The robot's face needs a dark, glossy front that also carries its electronics. 2,000 a year, moulds without side cores.

Datum: floor and robot centre, y negative to the front. The head's skin at height z is an ellipse with half axes 146s across and 124s deep, where s = √(1 - t^2.9) and t = (z - 488)/215. For mould draft it leans in toward the front: at each y, take 0.018|y| off the 146s. Lie flush with it. Your seat in the shell is 1.6 mm deep with a 5 mm ledge for bonding. Your outline is a smooth oval from z 528 to 660 and x -109 to 109, widest at z 574; the seat's is 0.25 mm larger all round.

A light guide behind you shines through at x ±49, z 596: an oval ring 55 x 34, 4 wide, round a 17 mm pupil. Its board's front face is at y -72, with 2.2 mm screws at x ±87, z 596. The camera's board face is at y -92, screws at x ±11, z 631. Its 10 mm lens is midway between them.

The skin curves in two directions, so a flat sheet won't lie flush and this has to be a moulding. Smoked polycarbonate is dark and glossy, and tough enough for a face that gets bumped. At 1.5 mm thick it leaves 0.1 mm for the bond in the seat.

The light guide comes through cut-outs with 0.15 mm of play all round. A complete ring would cut the oval island inside it loose. Two webs, 1.3 mm high, cross each ring at mid-height and hold it.

Both boards screw to posts on the back, so lamps and lens stay in line with their openings. The posts are 4.8 mm across, with pilot holes 1.7 mm wide and 7 mm deep. Moulded on the visor, they would leave sink marks on the glossy front, however deep their pilot holes: their walls would be 1.7 to 1.8 mm thick at the foot, where a 1.5 mm front allows about 0.9, and a post that thin wouldn't hold a 2.2 mm screw. So the visor's back is plain, and the posts are bonded to it.

The program draws the visor alone. The posts are asked of their own designer, as four black polycarbonate mouldings from one mould. Each stands on a round foot, 10 mm across and 1.5 mm thick, shaped to the visor's back. Foot included, the camera's are 9.0 mm long on their axes and the eye board's 13.4, which leaves 0.1 mm for the bond. The feet clear the lens hole by 0.8 mm and the light guide by 1.5. For bonding, a jig that locates on the lens hole and the eye cut-outs holds the posts, and a flat on each foot sets its turn. The glue is a two-part polyurethane, as solvent and superglue can craze polycarbonate. A screw driven with 0.3 N m twists the bond with 1.5 MPa; this glue holds about three times that. The lens gets a 10.4 mm hole.

CAD program (build123d, mm):

```python
"""Visor."""

import math
from bisect import bisect
from functools import cache
from itertools import accumulate
from build123d import *

HEAD_FROM, HEAD_TOP, HEAD_A, HEAD_B, HEAD_FULL = 488, 703, 146, 124, 2.9
VISOR_T = 1.5
VISOR_EDGE = [(0, 660), (42, 653), (76, 635), (100, 607), (109, 574), (98, 546), (60, 532), (0, 528)]  # left half, from the brow down
EYE_X, EYE_Z, EYE_W, EYE_H, EYE_BAND, PUPIL = 49, 596, 55, 34, 4, 17
CAMERA_Z, CAMERA_D = 631, 10
CAMERA_Y = -92


def across(y=0):
    """A plane at y whose sketch axes are the robot's x and z; its normal points to the front."""
    return Plane.XZ.offset(-y)


def evenly(points, count):
    """Points at even steps along a fine chain of points."""
    run = [0, *accumulate(math.dist(a, b) for a, b in zip(points, points[1:]))]
    spots = [(bisect(run, s := run[-1] * k / count) - 1, s) for k in range(1, count)]
    inner = [tuple(a + (b - a) * (s - run[i]) / (run[i + 1] - run[i]) for a, b in zip(points[i], points[i + 1])) for i, s in spots]
    return [points[0], *inner, points[-1]], run[-1] / count


def half_section(z, half, depth, full, side, past):
    """Half a superellipse at height z. It leans in from the seam by one degree of draft."""
    lean, turns = min(0.018 * depth, 0.3 * half), [k * math.pi / 400 for k in range(401)]
    rise = [math.sin(t) ** (2 / full) if 0 < k < 400 else 0 for k, t in enumerate(turns)]
    fine = [((half - lean * r) * math.copysign(abs(math.cos(t)) ** (2 / full), math.cos(t)), side * ((depth + past) * r - past), z) for t, r in zip(turns, rise)]
    points, step = evenly(fine, 12)
    ways = [Vector(-lean, way * side * depth, 0).normalized() * step for way in (1, -1)]
    return Wire([Edge.make_spline([Vector(p) for p in points], ways, parameters=list(range(13)), scale=False), Edge.make_line(points[-1], points[0])])


def half_body(rows, side, inset):
    """A smooth half body through rows of (height, half width, depth, fullness). It runs a little past the seam, a room further than its skin."""
    return Solid.make_loft([half_section(*row, side, 0.7 + 0.2 * inset) for row in rows])


def dome_size(z, inset=0):
    share = math.sqrt(1 - ((z - HEAD_FROM) / (HEAD_TOP - inset - HEAD_FROM)) ** HEAD_FULL)
    return (HEAD_A - inset) * share, (HEAD_B - inset) * share


def dome_rows(inset):
    rise = HEAD_TOP - inset - HEAD_FROM - 0.15
    heights = [HEAD_FROM + inset + (rise - inset) * math.sin(k * math.pi / 600) for k in range(301)]
    return evenly([(z, *dome_size(z, inset), 2) for z in heights], 24)[0]


@cache
def dome_body(side, inset=0):
    """Half the head's dome, before its rim is cut."""
    return half_body(dome_rows(inset), side, inset)


@cache
def visor_outline(grow=0):
    with BuildSketch() as sketch:
        with BuildLine():
            middle = (VISOR_EDGE[0][1] + VISOR_EDGE[-1][1]) / 2
            half, high = max(x for x, _ in VISOR_EDGE), VISOR_EDGE[0][1] - middle
            left = [(x * (1 + grow / half), middle + (z - middle) * (1 + grow / high)) for x, z in VISOR_EDGE]
            Spline(*left, *[(-x, z) for x, z in left[-2:0:-1]], periodic=True)
        make_face()
    return sketch.sketch


def prism(sketch, y_from, y_to):
    """A front-view sketch drawn out along y."""
    return Part([Solid.extrude(across(y_from) * face, (0, y_to - y_from, 0)) for face in sketch.faces()])


def facing(x, y, z, side):
    """A place whose z axis points to the front (-1) or the rear (+1)."""
    return Pos(x, y, z) * Rot(-90 * side, 0, 0)


def rod(d, z_from, z_to):
    return Solid.make_cylinder(d / 2, z_to - z_from, Plane.XY.offset(z_from))


def eye_lights(grow=0):
    """Ring and pupil of both eyes. Two thin webs in each ring hold the visor's island inside it."""
    with BuildSketch() as sketch:
        with Locations((-EYE_X, EYE_Z), (EYE_X, EYE_Z)):
            Ellipse(EYE_W / 2 + grow, EYE_H / 2 + grow)
            Ellipse(EYE_W / 2 - EYE_BAND - grow, EYE_H / 2 - EYE_BAND - grow, mode=Mode.SUBTRACT)
            Rectangle(EYE_W + 4, 1.6 - 2 * grow, mode=Mode.SUBTRACT)
            Circle(PUPIL / 2 + grow)
    return sketch.sketch


with BuildPart() as visor:
    add(prism(visor_outline(), -160, -20))
    add(dome_body(-1), mode=Mode.INTERSECT)
    add(dome_body(-1, VISOR_T), mode=Mode.SUBTRACT)  # a plain back, to which the boards' posts are bonded
    add(prism(eye_lights(0.15), -160, -20), mode=Mode.SUBTRACT)
    add(facing(0, CAMERA_Y, CAMERA_Z, -1) * rod(CAMERA_D + 0.4, 0, 30), mode=Mode.SUBTRACT)

result = visor.part
```
